A packing robot turns about this fixed post, and its cables rise through it. Heights are from the post's foot. The base centres the foot in a 110 bore, 6 deep, and has eight 13.5 holes and two 10 mm dowels at ten even places on a 90 circle. Going up, the post meets a lip seal for 115 at 19 to 31, a tapered bearing of 120 bore at 36 to 65, a gear of 82 bore at 129 to 141, a tapered bearing of 75 bore at 177 to 197, on a 0.3 sealing disc and a 0.5 shim, and a lip seal for 75 at 199 to 209. The gear is drilled for eight M10 and two 10 mm dowels on 114. A turning tube of 56 passes right through, guided at the foot by a bush 66 outside and 12 long. The gear's torque peaks at 1,700 N m; a crash pushes sideways with 50 kN, 45 up. When the arm strikes its own stop, 41 kN at a radius of 128 tips the post with 5.25 kN m. Yearly need: 300.

Everything on the post must slide on from one end or the other. So it is thickest in the middle, a 134 collar from 65 to 129, and steps down both ways: 120, 115 and 110 towards the foot, 82, 81 and 75 towards the top. The collar's lower face stops the large bearing and its upper face carries the gear.

- **Strength:** the sideways crash gives 50 kN × 45 mm = 2.25 kN m at the foot, so the arm's 5.25 kN m governs. The ring of 110 by 66 there bears about 46 MPa, before its screw holes. The most loaded M12 sees 4 × 5,250 / (8 × 0.09) = 29 kN, or up to 34 kN beside a dowel's place, when the post tips 24° off the dowels' line. That is under 60% of the preload of a 10.9 screw, about 60 kN.
- **Material:** 42CrMo4 takes deep threads and a ground seal track. Turning it from hollow bar saves most of the boring.
- **Bore:** 60 leaves 2 mm round the tube; from 13 to 106 up it is 61. The foot is opened to 66 for 13 mm to take the bush.
- **Seals:** 20° cones lead the post into both lips. Seats and tracks are ground in one holding, so they run true together.

The model, in CadQuery:

```python
"""Centre post. Its foot lies at z = 169: take 169 from a z to get the height above the foot."""

import math
import cadquery as cq


def polar(r, angle):
    return r * math.cos(math.radians(angle)), r * math.sin(math.radians(angle))


def circle_of(d, count):
    return [polar(d / 2, 360 * k / count) for k in range(count)]


TURN_LIFT = 148
WEB = (150, 162)
WHEEL_BORE = 82
WHEEL_CIRCLE = 114
WHEEL_FLANGE = 134
POST_FOOT = 169
POST_CONE_AT = 177
POST_LOW_AT = 205
POST_HIGH_AT = 346
POST_TOP = 383
POST_D, POST_BORE, POST_CIRCLE, GUIDE_SEAT_D, GUIDE_SEAT_TOP = 110, 60, 90, 66, 182
B32924 = (120, 165, 29)
B32915 = (75, 105, 20)
NECK_SEAL = (115, 140, 12)
SEAL_CONE = 20
LARGE_CONE = 2.5
SHIM = 0.5  # under the inner ring of the 75 bearing; picked from 0.1 to 1 to set the preload
NILOS = 0.3  # the sealing disc between that shim and the bearing
LEAD_IN = 0.8
SLIP = -0.03
FIRM = 0.025
PITCH = {10: 1.5, 12: 1.75}
DRILL_POINT = 140


def drilled(d, depth, core_d, beyond):
    """The metal that a hole takes away, with its mouth at the origin and its point down."""
    r, core, end = d / 2, core_d / 2, depth + beyond
    point = core / math.tan(math.radians(DRILL_POINT / 2))
    return (
        cq.Workplane("XZ")
        .polyline([(0, 2), (r, 2), (r, -depth), (core, -depth), (core, -end), (0, -end - point)])
        .close()
        .revolve(360, (0, 0, 0), (0, 1, 0))
        .val()
    )


def tapped(d, depth):
    pitch = PITCH[d]
    return drilled(d, depth, round(d - pitch + 0.01, 1), round(2.5 * pitch, 1))


def reamed(d, depth):
    return drilled(d, depth, d - 0.2, 1.5)


def screws_and_dowels(circle):
    """Ten places on a circle: eight for screws, two for dowels."""
    points = circle_of(circle, 10)
    return [p for k, p in enumerate(points) if k % 5], points[::5]


def bolt_circle(plane, circle, hole, dowel):
    screws, dowels = screws_and_dowels(circle)
    screw_holes = cq.Workplane(plane).pushPoints(screws).eachpoint(lambda loc: hole.moved(loc), True)
    dowel_holes = cq.Workplane(plane).pushPoints(dowels).eachpoint(lambda loc: dowel.moved(loc), True)
    return screw_holes.add(dowel_holes)


POST_SHIM_AT = POST_HIGH_AT - NILOS - SHIM
CONE_LENGTH = round(LARGE_CONE / math.tan(math.radians(SEAL_CONE)), 1)
FLANGE_TOP, WHEEL_TOP = WEB[0] + TURN_LIFT, WEB[1] + TURN_LIFT
FLANGE_AT = POST_LOW_AT + B32924[2]

foot_r = (POST_D + SLIP) / 2
neck_r = (NECK_SEAL[0] + SLIP) / 2
low_r = (B32924[0] + FIRM) / 2
flange_r = WHEEL_FLANGE / 2
wheel_r = (WHEEL_BORE + FIRM) / 2
shaft_r = 81 / 2
high_r = (B32915[0] + FIRM) / 2
guide_r = GUIDE_SEAT_D / 2
bore_r = POST_BORE / 2
relief_r = bore_r + 0.5

outside = [
    (foot_r - LEAD_IN, POST_FOOT),
    (foot_r, POST_FOOT + LEAD_IN),
    (foot_r, POST_CONE_AT),
    (neck_r, POST_CONE_AT + CONE_LENGTH),
    (neck_r, POST_LOW_AT - 1),
    (low_r - LEAD_IN, POST_LOW_AT - 1),
    (low_r, POST_LOW_AT - 1 + LEAD_IN),
    (low_r, FLANGE_AT),
    (flange_r - LEAD_IN, FLANGE_AT),
    (flange_r, FLANGE_AT + LEAD_IN),
    (flange_r, FLANGE_TOP - LEAD_IN),
    (flange_r - LEAD_IN, FLANGE_TOP),
    (wheel_r, FLANGE_TOP),
    (wheel_r, WHEEL_TOP - (wheel_r - shaft_r)),
    (shaft_r, WHEEL_TOP),
    (shaft_r, POST_SHIM_AT - LEAD_IN),
    (shaft_r - LEAD_IN, POST_SHIM_AT),
    (high_r, POST_SHIM_AT),
    (high_r, POST_TOP - CONE_LENGTH),
    (high_r - LARGE_CONE, POST_TOP),
]
inside = [
    (guide_r + LEAD_IN, POST_FOOT),
    (guide_r, POST_FOOT + LEAD_IN),
    (guide_r, GUIDE_SEAT_TOP),
    (relief_r + LEAD_IN, GUIDE_SEAT_TOP),
    (relief_r, GUIDE_SEAT_TOP + LEAD_IN),
    (relief_r, 275),
    (bore_r, 275 + relief_r - bore_r),
    (bore_r, POST_TOP - LEAD_IN),
    (bore_r + LEAD_IN, POST_TOP),
]

flange_face = cq.Plane(origin=(0, 0, FLANGE_TOP), xDir=(1, 0, 0), normal=(0, 0, 1))
foot_face = cq.Plane(origin=(0, 0, POST_FOOT), xDir=(1, 0, 0), normal=(0, 0, -1))

result = (
    cq.Workplane("XZ")
    .polyline(outside + inside[::-1])
    .close()
    .revolve(360, (0, 0, 0), (0, 1, 0))
    .cut(bolt_circle(flange_face, WHEEL_CIRCLE, tapped(10, 16), reamed(10, 11)))
    .cut(bolt_circle(foot_face, POST_CIRCLE, tapped(12, 24), reamed(10, 11)))
)
```
